A walking exoskeleton has a pelvis bar across the wearer's lower back. Below it the wearer's seat is open to knocks from behind. This part shields that area.

Measured from the bar's lower edge and the body's centre line:
- The bar's flat rear face has three M4 threads, 9 mm up, at the centre and 62 mm to each side.
- Cover at least 80 mm below the bar, and at least 90 mm wide all the way down.
- Stay within 85 mm of the centre line, where adjustable hip slides come in, and within 70 mm above the edge, where an electronics case begins.
- Let air through to the wearer's back.
- Withstand a 100 N push at the lower edge.
- Indoor use, against clothing; no sharp edges.
- 40 a year.

This is a flat shield hung from three screws, so I cut it from sheet by laser, with no bends. 3 mm 5052-H32 is strong enough: 100 N at the lower edge, 93 mm below the bar, gives 9.3 N m on a section 156 mm wide, or about 40 MPa, and the sheet yields at about 190 MPa.

The plate is 156 mm wide at the bar, which puts 16 mm of metal outside the end screws and stays clear of the hip slides. Below, it tapers to 108 mm. It reaches 25 mm up the bar's face, so the screws sit well inside its edge.

Nine upright slots, 40 by 5.5 mm at 12 mm pitch, let air through and leave 6.5 mm ribs running in the direction of the bending. The corners are rounded, and the blank is tumbled before anodising so that no edge catches clothing.

The model, in FreeCAD:

```python
"""Tail plate. z points up, with the bar's lower edge at z = 15; y points back, with the bar's rear face at y = 12."""

import math
import FreeCAD as App
import Part
from FreeCAD import Vector

BAR_Z, BAR_T = (15, 85), 12
BACK_T = 3
TAIL_Z, TAIL_HALF, TAIL_SLOTS, TAIL_PITCH = (-78, 40), (48, 78), 9, 12
CLEAR = {2.5: 2.9, 3: 3.4, 4: 4.5, 5: 5.5, 6: 6.6}  # ISO 273
Y = Vector(0, 1, 0)


def outline(corners, y):
    """Lines and arcs through corners (x, z, radius)."""
    points = [Vector(x, y, z) for x, z, _ in corners]
    bends = []
    for k, p in enumerate(points):
        radius = corners[k][2]
        before = (p - points[k - 1]).normalize()
        after = (points[(k + 1) % len(points)] - p).normalize()
        angle = before.getAngle(after)
        back = radius * math.tan(angle / 2)
        inward = (after - before).normalize()
        middle = p + inward * (radius / math.cos(angle / 2) - radius)
        bends.append((p - before * back, middle, p + after * back))
    edges = []
    for k, (start, middle, end) in enumerate(bends):
        edges.append(Part.Arc(start, middle, end).toShape())
        edges.append(Part.LineSegment(end, bends[(k + 1) % len(bends)][0]).toShape())
    return Part.Face(Part.Wire(edges))


def slot(x, z, length, width):
    """An upright slot in the XZ plane, centred on (x, z)."""
    r = width / 2
    h = length / 2 - r
    return Part.Face(Part.Wire([
        Part.Arc(Vector(x + r, 0, z + h), Vector(x, 0, z + h + r), Vector(x - r, 0, z + h)).toShape(),
        Part.LineSegment(Vector(x - r, 0, z + h), Vector(x - r, 0, z - h)).toShape(),
        Part.Arc(Vector(x - r, 0, z - h), Vector(x, 0, z - h - r), Vector(x + r, 0, z - h)).toShape(),
        Part.LineSegment(Vector(x + r, 0, z - h), Vector(x + r, 0, z + h)).toShape(),
    ]))


TAIL_SCREWS = [Vector(x, BAR_T, BAR_Z[0] + 9) for x in (-62, 0, 62)]

(low, high), (narrow, wide) = TAIL_Z, TAIL_HALF
tail = outline([(-narrow - 6, low, 8), (narrow + 6, low, 8), (wide, -25, 20), (wide, high, 6), (-wide, high, 6), (-wide, -25, 20)], BAR_T).extrude(Y * BACK_T)

cuts = []
for i in range(TAIL_SLOTS):
    x = (i - (TAIL_SLOTS - 1) / 2) * TAIL_PITCH
    cuts.append(slot(x, low + 28, 40, 5.5).extrude(Y * (BAR_T + BACK_T)))
for p in TAIL_SCREWS:
    cuts.append(Part.makeCylinder(CLEAR[4] / 2, BACK_T, p, Y))
tail = tail.cut(cuts)

result = tail
Part.show(result)
```
